- One of two crossing levers of toenail nippers: jaw at -x, handle at +x. 100,000 a year.
- Datum: pivot axis, lap plane z = 0, tips toward +y. At the joint this lever lies above the lap.
- Pivot: rivet with a 90 degree countersunk head and a 5.97 mm journal in the other lever's 6 mm bore. Above the lap, its 5 mm tenon is spread into a 90 degree cone, 6.5 mm wide at z = 4.5.
- Opposed jaw: meets this one at x = 0, y = 14 to 33. Its plate, below the lap, ends square at y = 6.5, stepped back to y = 5.8 in the 0.7 mm next to the lap, and must stop the opening at 17.5 degrees; its rear end sweeps a 10.2 mm radius.
- Return coil: 4.2 mm diameter, along x at y = -6, half in each lever.
- Rubber grip: follows an arc of R 103.3 about (-78.5, -73), from 23.5 to -9.4 degrees. It has a 2 mm web at z = 0, and a barb needing a 4 mm cross hole at -6.5 degrees.
- Tip cap: slides on over the jaws, which stand 3 degrees ajar in it. Its barb on this side lies below z = -2.6 and reaches in to x = -4.57. This jaw must spread it, then hold it in the gap between its shoulder and the other plate's end.
- Load: 300 N at y = -70, so 21 Nm at the jaw.
- Damp; wiped with alcohol.

The edge must be hard and rustproof, so I take stainless 420 at about 52 HRC. It is drop forged with 5 degrees of draft, then milled, ground and polished.

The handle is 9 mm thick and slit 2 mm wide for the grip's web. The slot ends in a 2.2 mm cross hole. There 300 N x 35 mm on about 14.2 mm³ gives 740 MPa, about half of yield.

The edge has a 45 degree bevel and a 0.03 mm land. Alone it would see 21,000 / 23.5 = 890 N on 0.57 mm², about 1560 MPa, which is past yield. So a ground anvil, which bears at y = 9.3 to 11.4, takes a hard squeeze. It stands 0.01 mm proud of the edge, which lies 0.03 mm back from x = 0 so that the tips meet first.

Below the lap, a slanted shoulder meets the other plate's end at 17.5 degrees. The lap's curved shoulder, at R 10.8, clears that plate's rear end. The shoulder roots have R 0.5, because a sharp corner there would start a crack.

The part in CadQuery (millimetres):

```python
"""Front lever."""

import cadquery as cq
from math import cos, degrees, radians, sin, sqrt, tan

THICK = 9
HALF = THICK / 2
HEAD = 6  # half the width of the head
DRAFT = 5  # of the forging
STROKE = 17.5  # from shut to open
BOW_CENTRE, BOW_R = cq.Vector(-78.5, -73), 103.3
BOW_FROM, BOW_TO = 23.5, -9.4  # angles of the neck's step and of the tail
STRIP_NECK, STRIP_TAIL = 3.4, 2.9  # the edge of a prong, bright between the pads
BOW_DRAFT = HALF * tan(radians(DRAFT))
BOW_HALF = STRIP_NECK / 2 + BOW_DRAFT
SLOT = 2
SLOT_END_AT, SLOT_END_D = 21.5, 2.2  # the slot ends round, in a cross hole
LOCK_AT, LOCK_D = -6.5, 4  # cross hole near the tail, for the barb of the grip
CROSS_HOLES = [(SLOT_END_AT, SLOT_END_D), (LOCK_AT, LOCK_D)]


def polar(length, angle):
    """The vector of that length at that angle from x."""
    return cq.Vector(length * cos(radians(angle)), length * sin(radians(angle)))


def on_bow(angle, out=0.0):
    """The point at that angle of the bow, so far outside its centre line."""
    return BOW_CENTRE + polar(BOW_R + out, angle)


def along_strip(side, start, end, wider=0.0):
    """Three points of the strip's outer (1) or inner (-1) side between two angles, or so far beside it."""
    taper = (STRIP_NECK - STRIP_TAIL) / (BOW_FROM - BOW_TO)
    return [on_bow(angle, side * ((STRIP_TAIL + taper * (angle - BOW_TO)) / 2 + wider)) for angle in (start, (start + end) / 2, end)]


def across_bow(angle):
    """The plane of a cross hole: x toward the neck, normal outward."""
    return cq.Plane(on_bow(angle), xDir=polar(1, angle + 90), normal=polar(1, angle))


HEAD_CORNERS = [
    ((HEAD, 8.5), 2, 0),
    ((3.6, 12), 3, 0),  # stock on the inside of the jaw
    ((3.6, 37), 1.5, 0),
    ((-HEAD, 27.4), 20, 0.3),  # back of the jaw
    ((-HEAD, -2), 30, 0.3),  # waist
    ((-6.3, -8.2), 1.5, 0.3),
    ((-3.2, -9.7), 6, 0),  # end of the joint plate
    ((0.6, -10.2), 2.5, 0.3),  # crotch
    (on_bow(BOW_FROM, -BOW_HALF) + polar(3, BOW_FROM + 90), 32, 0),  # the neck runs into the bow
]
NECK_ROOT, NECK_ANGLE = cq.Vector(HEAD, -4), 31
NECK_STEP, NECK_CROWN = 4, 1.8  # the neck ends level with the outer pad
NECK_CURVE = [((13.3, -19.4), 2), ((8, -10.5), 0.5)]  # its rounded outer side: point, crown
JAW_TOP = [(8, 5.6), (24, 3.3), (36, 0.2)]  # y, z of its slope to the tip
EDGE_Y, EDGE_Z, EDGE_R = 26, -41.3, 40  # edge and flush side are concave about this axis
EDGE_ANGLE, EDGE_LAND = 45, 0.03  # the narrow honed bevel, and the hairline that it leaves
EDGE_BACK = 0.03  # from x = 0: the tips meet first, and the squeeze closes the edges toward the heel
HOLLOW_R, HOLLOW_ANGLE, HOLLOW_LAND = 10, 35, 0.15  # the hollow, where it meets x = 0 before honing
HOLLOW_X = HOLLOW_R * sin(radians(HOLLOW_ANGLE))  # its centre: across, and out from the edge's axis
HOLLOW_OUT = EDGE_R + HOLLOW_LAND + HOLLOW_R * cos(radians(HOLLOW_ANGLE))
BEVEL = [(EDGE_R + EDGE_LAND + run * tan(radians(EDGE_ANGLE)), -EDGE_BACK - run) for run in (0, 0.8)]  # radius, x; runs out in the hollow
HEEL_Y, HEEL_ANGLE, HEEL_R = 10.2, 28, 2  # the wall where the hollow ends
RELIEF, RELIEF_R, RELIEF_TO = 0.7, 1.5, 12.7  # opening at the heel of the edge
RELIEF_X = RELIEF_R - RELIEF
LEAD_IN = [(-HEAD, 8.9), (-4.5, 12.3), (-3.8, 18)]  # rebate under the jaw, which spreads the barbs of the cap
LEAD_IN_TOP = -2.3
LAP_R = 10.8  # shoulder of each handle, clear of the other plate's forged end
ROOT_R, ROOT_CLEAR = 0.5, 0.7  # at the root of every shoulder, and the room that the rear lever leaves for that of the front jaw
PLATE_END = 9.8
NOSE_R = 5.5
NOSE_CENTRE = (RELIEF_X, PLATE_END - NOSE_R, 0)
STOP_Y = 6.5  # square end of the rear plate, which the front jaw meets when open
STOP_R = 1  # inner corner of the front jaw's shoulder
LAP_PLAY = 0.01  # under the journal's play, so that any load climbs the rivet's cone and draws the laps together
ANVIL_FROM, ANVIL_TOP = STOP_Y + RELIEF_R, -ROOT_CLEAR
ANVIL_BACK = 0.02  # from x = 0: the anvils meet after the edges, at about 20 N on the grips
TENON = 5
FRONT_SINK = 6.5
SPRING_D = 4.2
SPRING_WIRE = 0.7
SPRING_ARM = 6  # behind the pivot
POCKET_SEAT, POCKET_END, POCKET_W, POCKET_DEPTH, POCKET_R = 3.5, -4.85, 4.8, 2.2, 1
POCKET_TURN = -STROKE / 4  # square to the spring at half stroke
POCKET_FLAT = (SPRING_D - SPRING_WIRE) / 2  # half the seat, which is flat between round reliefs in the sides


def forged_section(z):
    """The outline of a forging at height z above its parting."""
    draft, curve = z * tan(radians(DRAFT)), (z / HALF) ** 2
    turn = degrees(draft / BOW_R)
    across = polar(1, NECK_ANGLE)
    places = [NECK_ROOT, *(cq.Vector(row[0]) for row in HEAD_CORNERS), on_bow(BOW_FROM, -BOW_HALF)]
    corners, radii = [], []
    for (_, radius, crown), last, place, following in zip(HEAD_CORNERS, places, places[1:], places[2:]):
        before, after, inset = (place - last).normalized(), (following - place).normalized(), draft + crown * curve
        corners.append(place + cq.Vector(0, 0, 1).cross(before + after) * (inset / (1 + before.dot(after))))
        radii.append(radius - inset if before.cross(after).z > 0 else radius + inset)

    inner = along_strip(-1, BOW_FROM, BOW_TO + turn, BOW_DRAFT - draft)
    outer = along_strip(1, BOW_TO + turn, BOW_FROM + turn, BOW_DRAFT - draft)
    step = on_bow(BOW_FROM + turn, NECK_STEP - draft - NECK_CROWN * curve)
    neck = [cq.Vector(point) - across * (draft + crown * curve) for point, crown in NECK_CURVE]
    neck.append(NECK_ROOT - cq.Vector(draft, 0))
    outline = (
        cq.Workplane("XY", origin=(0, 0, z))
        .moveTo(inner[0].x, inner[0].y)
        .threePointArc(inner[1], inner[2])
        .lineTo(outer[0].x, outer[0].y)
        .threePointArc(outer[1], outer[2])
    )
    tangent = outline.val().tangentAt(1)
    outline = outline.lineTo(step.x, step.y).spline(neck, tangents=[tangent, cq.Vector(0, 1)], includeCurrent=True)
    path = [neck[-1], *corners, inner[0]]
    for radius, last, corner, following in zip(radii, path, path[1:], path[2:]):
        before, after = (corner - last).normalized(), (following - corner).normalized()
        half_turn = before.getAngle(after) / 2
        start, end = corner - before * (radius * tan(half_turn)), corner + after * (radius * tan(half_turn))
        middle = corner + (after - before).normalized() * (radius / cos(half_turn) - radius)
        outline = outline.lineTo(start.x, start.y).threePointArc(middle, end)
    face = cq.Face.makeFromWires(outline.close().val())
    root = min(face.Vertices(), key=lambda vertex: (vertex.Center() - outer[2]).Length)
    return face.fillet2D((step - outer[2]).Length / 2, [root]).outerWire()  # root of the step, under the grip


def forging():
    """A lever before machining."""
    slope = (  # slope to the tip
        cq.Workplane("YZ")
        .moveTo(*JAW_TOP[0])
        .threePointArc(JAW_TOP[1], JAW_TOP[2])
        .lineTo(JAW_TOP[-1][0], THICK)
        .lineTo(JAW_TOP[0][0], THICK)
        .close()
        .extrude(2 * HEAD, both=True)
    )
    half = cq.Solid.makeLoft([forged_section(z) for z in (0, HALF / 2, HALF)])
    return cq.Workplane(obj=half).mirror("XY", union=True).cut(slope)


def hollow():
    """The concave face of the jaw, from its rim down to the honed bevel and the cutting edge."""
    past_tip = cq.Plane((0, EDGE_Y, EDGE_Z), xDir=(1, 0, 0), normal=(0, -cos(radians(20)), sin(radians(20))))
    heel_normal = polar(1, 90 - HEEL_ANGLE)
    heel = cq.Plane((0, HEEL_Y, 0), xDir=(0, 0, 1), normal=heel_normal)
    bevel = (  # honed bevel
        cq.Workplane(past_tip)
        .polyline([(x, radius) for radius, x in BEVEL] + [(BEVEL[0][1], BEVEL[1][0])])
        .close()
        .revolve(39, (0, 0), (1, 0))
    )
    return (
        cq.Workplane(past_tip)
        .moveTo(HEAD / 2, HOLLOW_OUT - sqrt(HOLLOW_R**2 - (HOLLOW_X - HEAD / 2) ** 2))
        .threePointArc((HOLLOW_X - HOLLOW_R, HOLLOW_OUT), (HOLLOW_X - sqrt(HOLLOW_R**2 - 1), HOLLOW_OUT + 1))
        .lineTo(HEAD / 2, HOLLOW_OUT + 1)
        .close()
        .revolve(50, (0, 0), (1, 0))
        .intersect(cq.Workplane(heel).rect(2 * EDGE_R, 2 * EDGE_R).extrude(EDGE_R))
        .faces(cq.selectors.DirectionMinMaxSelector(heel_normal, False))
        .edges(cq.selectors.LengthNthSelector(-1))
        .fillet(HEEL_R)
        .cut(cq.Workplane("YZ", origin=(RELIEF_X / 2, 0, 0)).rect(4 * EDGE_R, 4 * EDGE_R).extrude(HEAD))
        .union(bevel)
    )


def slot():
    """Between the prongs, as far as the middle of its end hole."""
    return (
        cq.Workplane("XY")
        .polyline([on_bow(SLOT_END_AT, -HEAD), on_bow(BOW_TO - 1, -HEAD), on_bow(BOW_TO - 1, 2 * HEAD), on_bow(SLOT_END_AT, 2 * HEAD)])
        .close()
        .extrude(SLOT / 2, both=True)
    )


def anvil():
    """The pad that the heel relief leaves standing, between two of its arcs. On the front lever it runs on to the shoulder."""
    arcs = cq.Workplane("XY").pushPoints([(RELIEF_X, ANVIL_FROM), (RELIEF_X, RELIEF_TO)]).circle(RELIEF_R).extrude(-THICK)
    return (
        cq.Workplane("XY", origin=(-ANVIL_BACK - RELIEF_R, ANVIL_FROM, -HALF))
        .box(RELIEF_R, RELIEF_TO - ANVIL_FROM, HALF + ANVIL_TOP, centered=False)
        .cut(arcs)
    )


def spring_pocket(depth):
    """The pocket of the spring, from the lap so far up."""
    relief_end = POCKET_SEAT - POCKET_R - sqrt(POCKET_R**2 - (POCKET_W / 2 - POCKET_FLAT) ** 2)
    return (
        cq.Workplane("XY", origin=(0, -SPRING_ARM, 0))
        .moveTo(POCKET_SEAT, -POCKET_FLAT)
        .lineTo(POCKET_SEAT, POCKET_FLAT)
        .threePointArc((POCKET_SEAT - POCKET_R, POCKET_FLAT + POCKET_R), (relief_end, POCKET_W / 2))
        .lineTo(POCKET_END, POCKET_W / 2)
        .lineTo(POCKET_END, -POCKET_W / 2)
        .lineTo(relief_end, -POCKET_W / 2)
        .threePointArc((POCKET_SEAT - POCKET_R, -POCKET_FLAT - POCKET_R), (POCKET_SEAT, -POCKET_FLAT))
        .close()
        .extrude(depth)
        .edges("|Z and <X")
        .fillet(POCKET_R)
        .rotate((0, 0, 0), (0, 0, 1), POCKET_TURN)
    )


def lever(plate_end, lap_side):
    """What both levers share: prongs, flush side, hollow, edge, heel relief, anvil, lead-in for the cap and spring pocket."""
    body = forging().cut(slot())
    for angle, diameter in CROSS_HOLES:
        body = body.cut(cq.Workplane(across_bow(angle)).circle(diameter / 2).extrude(HEAD, both=True))

    # inside of the jaw, heel relief and end of the plate
    inside = cq.Workplane("XY", origin=(-EDGE_BACK, RELIEF_TO, 0)).box(2 * HEAD, EDGE_Y, 2 * THICK, centered=(False, False, True))
    relief = (
        cq.Workplane("XY", origin=(-RELIEF, plate_end, 0))
        .box(2 * HEAD, RELIEF_TO + RELIEF_R - plate_end, 2 * THICK, centered=(False, False, True))
        .edges("|Z")
        .fillet(RELIEF_R)
    )
    flush_side = cq.Workplane("YZ", origin=(0, EDGE_Y, EDGE_Z)).circle(EDGE_R).extrude(2 * HEAD, both=True)
    lead_in = (
        cq.Workplane("XY", origin=(0, 0, LEAD_IN_TOP))
        .polyline([*LEAD_IN, (-HEAD, LEAD_IN[-1][1])])
        .close()
        .extrude(-HALF)
    )
    return (
        body.cut(inside)
        .cut(relief)
        .union(anvil())
        .cut(flush_side)
        .cut(hollow())
        .cut(lead_in)
        .cut(spring_pocket(-lap_side * POCKET_DEPTH))
    )


def stop_y(x):
    """The front jaw's hidden shoulder: where the end of the rear plate lies when the jaws are open."""
    return STOP_Y / cos(radians(STROKE)) - x * tan(radians(STROKE))


# rounded end of the plate
nose = (
    cq.Workplane("XY", origin=NOSE_CENTRE)
    .moveTo(NOSE_R, 0)
    .lineTo(LAP_R, 0)
    .lineTo(LAP_R, LAP_R)
    .lineTo(0, LAP_R)
    .lineTo(0, NOSE_R)
    .threePointArc((NOSE_R * cos(radians(45)), NOSE_R * sin(radians(45))), (NOSE_R, 0))
    .close()
    .extrude(THICK, both=True)
)

# up to the anvil and the shoulder that stops the opening
corner = (-ANVIL_BACK, stop_y(-ANVIL_BACK))
lap = (
    cq.Workplane("XY", origin=(0, 0, LAP_PLAY / 2))
    .moveTo(-LAP_R, 0)
    .threePointArc((0, -LAP_R), (LAP_R, 0))
    .lineTo(LAP_R, PLATE_END + RELIEF_R)
    .lineTo(-ANVIL_BACK, PLATE_END + RELIEF_R)
    .lineTo(*corner)
    .lineTo(-LAP_R, stop_y(-LAP_R))
    .close()
    .extrude(-THICK)
    .edges(cq.selectors.NearestToPointSelector((*corner, (LAP_PLAY - THICK) / 2)))
    .fillet(STOP_R)
    .faces(">Z")
    .edges()
    .fillet(ROOT_R)
)

result = (
    lever(PLATE_END, lap_side=-1)
    .cut(nose)
    .cut(lap)
    .copyWorkplane(cq.Workplane("XY", origin=(0, 0, HALF)))
    .cskHole(TENON, FRONT_SINK, 90)
)
```
